Fine dirt in a pool robot is caught by pleated cloth in the walls of its filter basket. We need the frame that holds the cloth in the basket's two narrower windows, 80,000 frames a year. Owners take the frames out to wash them, without tools.

Zero is the centre of the window on the basket's outer face; count outward as positive. The window is 112 mm wide and 148 mm high, with 3 mm corners. The basket's wall is 3.1 mm thick at mid-height and thins evenly to 2 mm at 100 mm above and below.

The cloth pack is 108 × 144 × 9 mm, with upright folds. Water flows outward through it, with up to 2 kPa across it. A leaf net hangs inside from −12.4 mm, and a sliding handle passes outside from +4.9 mm.

Since the water pushes outward, the frame goes in from inside the basket. The pressure, 2 kPa × 112 × 148 mm = 33 N, then seats its flange on the wall instead of loading the snaps.

The flange overlaps the window by about 3 mm and follows the wall's changing thickness, so it lies flat from top to bottom. The body fits the window with 0.3 mm all round and reaches 12 mm inward, just short of the net.

The cloth is glued in behind two upright bars and one cross bar, all 3 mm wide, which keep the pleats from bulging out. The upright bars are 2 mm deep and flush with the outer face. The cross bar is 5 mm deep, from −2 to +3 mm, because the upright folds lay about half of the 33 N on it. At 2 mm deep, even with its ends held firm, 17 N × 108 mm / 12 = 153 N·mm, on a section of 3 × 2² / 6 = 2 mm³, would make 77 MPa, where ABS yields at about 40 MPa, and the bar alone would sag by some 12 mm.

At 5 mm deep the section is about 12 mm³. The frame's thin rim lets the ends of so stiff a bar turn, so I count them as free: 17 N × 108 mm / 8 = 230 N·mm makes 19 MPa, and the bar sags by 4 mm at most. The pleats then reach +2 mm, short of the handle, and the handle's legs end 8 mm above the cross bar even when it is down.

Four barbs, two above and two below, hook about 0.75 mm over the window's edge. They only hold the frame while the basket is handled. They end at +3 mm, clear of the handle.

I mould it in ABS, which is stiff and takes glue. Notches in the flange let the mould's core reach the barbs' undersides, so the tool needs no side cores.

The model, in build123d:

```python
"""Short panel."""

import math
from build123d import *

BASKET_FLOOR = 38
BASKET_TOP = 238
BASKET_WALL = (2, 3.1)  # at the ends and half way up
PANEL_HALF, PANEL_BARS, PANEL_H, PANEL_Z, PANEL_DEPTH = (92, 56), (3, 2), 148, (BASKET_FLOOR + BASKET_TOP) / 2, 12
SIDES = (-1, 1)
AHEAD = Plane.YZ  # sketches in y and z; heights count toward +x


def counter_clockwise(points):
    return points if sum(a[0] * b[1] - a[1] * b[0] for a, b in zip(points, [*points[1:], points[0]])) > 0 else points[::-1]


def outline(points, radius=0):
    """A closed polygon as a face, with its corners rounded."""
    face = Face(Wire.make_polygon([(*p, 0) for p in counter_clockwise(points)]))
    return face.fillet_2d(radius, face.vertices()) if radius else face


def oblong(x0, x1, y0, y1, radius=0):
    return outline([(x0, y0), (x1, y0), (x1, y1), (x0, y1)], radius)


def grown(box, by):
    return box[0] - by, box[1] + by, box[2] - by, box[3] + by


def beside(line, by, closed=False):
    """The polyline that runs at a distance to the left of another."""
    ways = [(Vector(*b) - Vector(*a)).normalized() for a, b in zip(line, [*line[1:], line[0]] if closed else line[1:])]
    pairs = zip([ways[-1], *ways], ways) if closed else zip([ways[0], *ways], [*ways, ways[-1]])
    steps = [Vector(-a.Y - b.Y, a.X + b.X) * (by / (1 + a.dot(b))) for a, b in pairs]
    return [(p[0] + s.X, p[1] + s.Y) for p, s in zip(line, steps)]


def inset(points, by):
    """A counter-clockwise polygon, smaller all round."""
    return beside(points, by, closed=True)


def prism(sketch, z0, z1, draft=1.0, on=Plane.XY):
    """The sketch drawn from height z0 to z1, narrowing on its way by the draft."""
    way = Vector(0, 0, abs(z1 - z0))
    edges = sketch.outer_wire().order_edges()
    if draft and all(edge.geom_type == GeomType.LINE for edge in edges):
        corners = counter_clockwise([tuple(edge @ 0)[:2] for edge in edges])
        solid = between(outline(corners), 0, outline(inset(corners, way.Z * math.tan(math.radians(draft)))), way.Z)
    else:
        solid = Solid.extrude_taper(sketch, way, draft) if draft else Solid.extrude(sketch, way)
    return (solid.mirror(Plane.XY) if z1 < z0 else solid).moved(on.location * Location((0, 0, z0)))


def between(first, z0, second, z1, on=Plane.XY):
    return Solid.make_loft([(on.offset(z) * sketch).outer_wire() for sketch, z in ((first, z0), (second, z1))], ruled=True)


def listed(things):
    return things if isinstance(things, list) else [things]


def pad(sketches, z0, z1, draft=1.0, on=Plane.XY):
    add([prism(sketch, z0, z1, draft, on) for sketch in listed(sketches)])


def pocket(sketches, z0, z1, draft=1.0, on=Plane.XY):
    cut([prism(sketch, z0, z1, draft, on) for sketch in listed(sketches)])


def cut(solids):
    add(solids, mode=Mode.SUBTRACT)


def outside(solid):
    return Solid.make_box(2000, 2000, 2000, Plane((-1000, -1000, -1000))).cut(solid)


def trim(solid):
    """Keeps what lies within the solid."""
    cut(outside(solid))


def post_rib(x0, x1, y0, y1, z0, z1, draft=0.6):
    """A rib of that plan at z1 that thickens toward its root at z0."""
    return prism(oblong(*grown((x0, x1, y0, y1), abs(z1 - z0) * math.tan(math.radians(draft)))), z0, z1, draft)


PANEL_BACK = -BASKET_WALL[1] - 2


def panel_notches(half, bars):
    """The gaps in a panel's flange under its four barbs."""
    along, edge = half * bars / (bars + 1), PANEL_H / 2 - 0.3
    return [post_rib(way * along - 6, way * along + 6, *sorted((side * edge, side * (edge + 6))), PANEL_BACK, 0.15, 1) for way in SIDES for side in SIDES]


half = PANEL_HALF[1]
bars = PANEL_BARS[1]

window, (thin, thick) = grown((-half, half, -PANEL_H / 2, PANEL_H / 2), -0.3), BASKET_WALL
end, back, along = BASKET_TOP - PANEL_Z, PANEL_BACK, half * bars / (bars + 1)
with BuildPart() as part:
    pad(oblong(*grown(window, 3.5), 4), back, 0, 0)
    trim(prism(outline([(-end, -thin), (0, -thick), (end, -thin), (end, back - 1), (-end, back - 1)]), -100, 100, 0, AHEAD))
    pad(oblong(*window, 3), back, 0, 0)
    pad(oblong(*grown(window, -0.1), 2.9), back, -PANEL_DEPTH, 0.6)
    pocket(oblong(*grown(window, -1.8), 1.5), -PANEL_DEPTH, 0, 0.6)
    pad([oblong(x - 1.5, x + 1.5, window[2] + 1, window[3] - 1) for x in (2 * half * (k / (bars + 1) - 0.5) for k in range(1, bars + 1))], -2, 0, 0)
    pad(oblong(window[0] + 0.2, window[1] - 0.2, -1.5, 1.5), -2, 3, 0.6)  # the cross bar is deeper, since the upright folds lean on it
    barb = [(window[3] - 1.8, 0), (window[3], 0), (window[3], 0.15), (window[3] + 1.05, 0.15), (window[3] + 1.05, 0.7), (window[3] - 0.4, 3), (window[3] - 1.7, 3)]
    add([prism(outline([(side * y, z) for y, z in barb]), way * along - 5, way * along + 5, 0, AHEAD) for way in SIDES for side in SIDES])
    cut(panel_notches(half, bars))

result = part.part
```
